- Gear housing and swing arm of a floor robot's left wheel. Datum: wheel axis; x forward, y down, z outboard from inner face; mm.
- Wheel: inboard, z −19 to −1; hub rings at radius 7.2–8.6 and 11.3–12.7.
- Shaft bush: 9 × 5 long, z −3 to 2.
- Gears: on 2 mm pins at x 15, 28.5, 39.5, largest radius 11; output gear on the wheel's shaft, radius 12; z 2.5 to 10.5.
- Motor: inboard at x 49; boss 6.4, M2.5 screws at y ±8.5.
- Lid: from z 11; a 15 N spring pulls it.
- Pivot: 3 mm pin at (66, 13), free from z −18.3 to 6.3.
- Lift switch: pressed by a finger ending at (65, −24.5), radius 2.5, z 0–2.
- Upper stop: y −14.4 at x 0.
- Loads: 19 N at the tyre; 0.6 N m wheel torque, 53 N at the last mesh.
- Hair, grit, grease. 100,000 yearly.

Pins, bush and pivot must keep their distances under load, so the case is glass-filled nylon, which is stiff and stands grease. It is an open tray with a 2 mm floor and 1.8 mm walls, closed by the lid on three screw bosses.

The gear pins sit in blind holes, so no grease leaks out past them. The pin at x 15 sees at most about 31 N at this end. On 2 × 1.75 mm that is 9 MPa. Low collars at the first and last pins keep the gears' faces off the floor.

The tyre's load acts inboard of the floor and the spring's outboard, so both twist the arm. The pivot tube is therefore 24 mm long, on both sides of the floor, and two ribs tie it to the case's wall.

Round the bush stands a ring from radius 9.2 to 10.5, between the hub's two rings. They overlap by 3 mm and make hair turn several corners before it reaches the shaft. The switch's finger is part of the floor.

The part in FreeCAD (millimetres):

```python
"""Left gear case."""

import math
import FreeCAD as App
import Part
from FreeCAD import Vector

WALL = 2
DRAFT = 0.6
CORNER_R = WALL / 2
SMALL_BOSS_D = 5.2
SMALL_PILOT_D = 1.9
WHEEL_W = 18
TRACK = 226
CASE_X = TRACK / 2 + WHEEL_W / 2 + 1
PINION_TEETH = 12
WHEEL_TRAIN = [(0.5, 26), (0.5, 32), (0.5, 42), (0.6, 38)]  # module and teeth of the wheel that each pinion drives
GEAR_AT = [sum(m * (z + PINION_TEETH) / 2 for m, z in WHEEL_TRAIN[k:]) for k in range(4)]  # motor and three idlers, from the axle
COLLAR_D = 4.2
END_PLAY = 0.15
IDLER_LOW = 2.5
GEAR_PIN_D, PIN_PLAY, PIN_FLOOR = 2, 0.04, 0.6  # the pins are shut in blind holes at both ends
CASE_R, CASE_NOSE, CASE_CORNER, CASE_DEPTH, CASE_RIM = 14.4, 57, 6, 11, 1.8
CASE_SCREWS = [(35, 11), (35, -11), (-16, 0)]
PIVOT = (66, -13)
PIVOT_D = 3
PIVOT_L = 30
PIVOT_X = 102
PIVOT_GRIP = 2.7
FLAG, FLAG_D = (65, 24.5), 5  # meets the lift switch in the last 3 degrees of the swing, 23 to 27 mm of drop
WHEEL_MOTOR_PITCH = 17


def polar(radius, angle, about=(0, 0)):
    return Vector(about[0] + radius * math.cos(math.radians(angle)), about[1] + radius * math.sin(math.radians(angle)), 0)


def band(*circles):
    """The outline of a band drawn round circles (x, y, radius), given anticlockwise."""
    ways = [math.degrees(math.atan2(b[1] - a[1], b[0] - a[0]) - math.acos((a[2] - b[2]) / math.dist(a[:2], b[:2]))) for a, b in zip(circles, circles[1:] + circles[:1])]
    edges = []
    for k, (here, there) in enumerate(zip(circles, circles[1:] + circles[:1])):
        turn = (ways[k] - ways[k - 1]) % 360
        edges.append(Part.Arc(*[polar(here[2], ways[k - 1] + turn * share, here) for share in (0, 0.5, 1)]).toShape())
        edges.append(Part.LineSegment(polar(here[2], ways[k], here), polar(there[2], ways[k], there)).toShape())
    return Part.Wire(edges)


def plate(outline):
    return Part.Face(outline).extrude(Vector(0, 0, WALL))


def drafted(outline, start, end, inset=0.0):
    """A solid on an outline, from height start to end. It narrows toward the end by the draft angle."""
    taper = abs(end - start) * math.tan(math.radians(DRAFT))
    near = outline(inset).translated(Vector(0, 0, start))
    far = outline(inset + taper).translated(Vector(0, 0, end))
    return Part.makeLoft([near, far], True, True)


def drafted_disc(diameter, place, start, end, angle=DRAFT):
    height = abs(end - start)
    far_r = diameter / 2 - height * math.tan(math.radians(angle))
    return Part.makeCone(diameter / 2, far_r, height, Vector(*place, start), Vector(0, 0, end - start))


def disc(diameter, place, start, end):
    return Part.makeCylinder(diameter / 2, end - start, Vector(*place, start))


def case_outline(inset=0.0):
    x, y = CASE_NOSE - CASE_CORNER, CASE_R - CASE_CORNER
    return band((0, 0, CASE_R - inset), (x, -y, CASE_CORNER - inset), (x, y, CASE_CORNER - inset))


def pivot_lug(inset=0.0):
    return band((CASE_NOSE - CASE_CORNER - 1, -7, CASE_CORNER - inset), (*PIVOT, 3.8 - inset))


def idler_places():
    return [(x, 0) for x in GEAR_AT[1:]]


def wheel_motor_screws():
    return [(GEAR_AT[0], side * WHEEL_MOTOR_PITCH / 2) for side in (1, -1)]


def make_right_gear_case():
    inboard, outboard = PIVOT_X + PIVOT_GRIP + 0.3 - CASE_X, PIVOT_X + PIVOT_L - PIVOT_GRIP - 0.3 - CASE_X
    axle = (0, 0)

    flag = band((CASE_NOSE + 1, 0, FLAG_D), (*FLAG, FLAG_D / 2))  # flag for the lift switch
    case = plate(case_outline()).fuse(
        [plate(pivot_lug()), plate(flag)] + [disc(SMALL_BOSS_D, place, 0, WALL) for place in CASE_SCREWS]
    ).removeSplitter()

    case = case.fuse(drafted(pivot_lug, WALL, outboard)).removeSplitter()  # two ribs tie the pivot tube to the case's wall
    case = case.cut(drafted(pivot_lug, outboard, WALL, CASE_RIM))
    case = case.fuse(drafted(case_outline, WALL, CASE_DEPTH)).removeSplitter()

    # pocket with a radius round its floor
    basin = drafted(case_outline, CASE_DEPTH, WALL, CASE_RIM)
    basin = basin.makeFillet(CORNER_R, [e for e in basin.Edges if abs(e.CenterOfMass.z - WALL) < 0.001])
    case = case.cut(basin).removeSplitter()

    # screw bosses, turned so that their seams lie inside the wall
    bosses = [
        drafted_disc(SMALL_BOSS_D, place, WALL, CASE_DEPTH).rotated(Vector(*place, 0), Vector(0, 0, 1), seam)
        for place, seam in zip(CASE_SCREWS, (90, -90, 0))
    ]
    case = case.fuse(bosses).removeSplitter()

    # pivot tube
    case = case.fuse([drafted_disc(7, PIVOT, 0, inboard), drafted_disc(7, PIVOT, WALL, outboard)]).removeSplitter()

    # seat of the bush, which the output gear keeps on its shoulder
    case = case.fuse(drafted_disc(13, axle, 0, -4)).removeSplitter()
    foot = [
        e for e in case.Edges
        if isinstance(e.Curve, Part.Circle) and abs(e.Curve.Radius - 6.5) < 0.001 and e.Curve.Center.Length < 0.001
    ]
    case = case.makeFillet(CORNER_R, foot)

    # labyrinth ring
    profile = [(9.2, 0), (9.25, -4), (10.45, -4), (10.5, 0), (9.2, 0)]
    section = Part.Face(Part.makePolygon([Vector(r, 0, z) for r, z in profile]))
    ring = section.revolve(Vector(0, 0, 0), Vector(0, 0, 1), 360)
    case = case.fuse(ring).removeSplitter()

    case = case.cut(disc(9, axle, -3, WALL))
    case = case.cut(disc(6.5, axle, -4, -3))
    case = case.cut(drafted_disc(9 + 2 * 0.3, axle, WALL, WALL - 0.35, 45))  # lead-in chamfer
    case = case.cut(disc(PIVOT_D + 0.15, PIVOT, -5, outboard))  # spring and weight take up the play
    case = case.cut(drafted_disc(PIVOT_D + 0.15, PIVOT, -5, inboard, -DRAFT))

    case = case.fuse([disc(COLLAR_D, place, WALL, IDLER_LOW - END_PLAY) for place in idler_places()[::2]]).removeSplitter()
    case = case.cut([disc(GEAR_PIN_D + PIN_PLAY, place, PIN_FLOOR, IDLER_LOW) for place in idler_places()])
    case = case.cut([disc(6.5, (GEAR_AT[0], 0), 0, WALL)] + [disc(2.8, place, 0, WALL) for place in wheel_motor_screws()])
    case = case.cut([drafted_disc(SMALL_PILOT_D, place, CASE_DEPTH, WALL + 2) for place in CASE_SCREWS])
    return case.removeSplitter()


part = make_right_gear_case()

result = part.mirror(Vector(0, 0, 0), Vector(0, 1, 0))
Part.show(result)
```
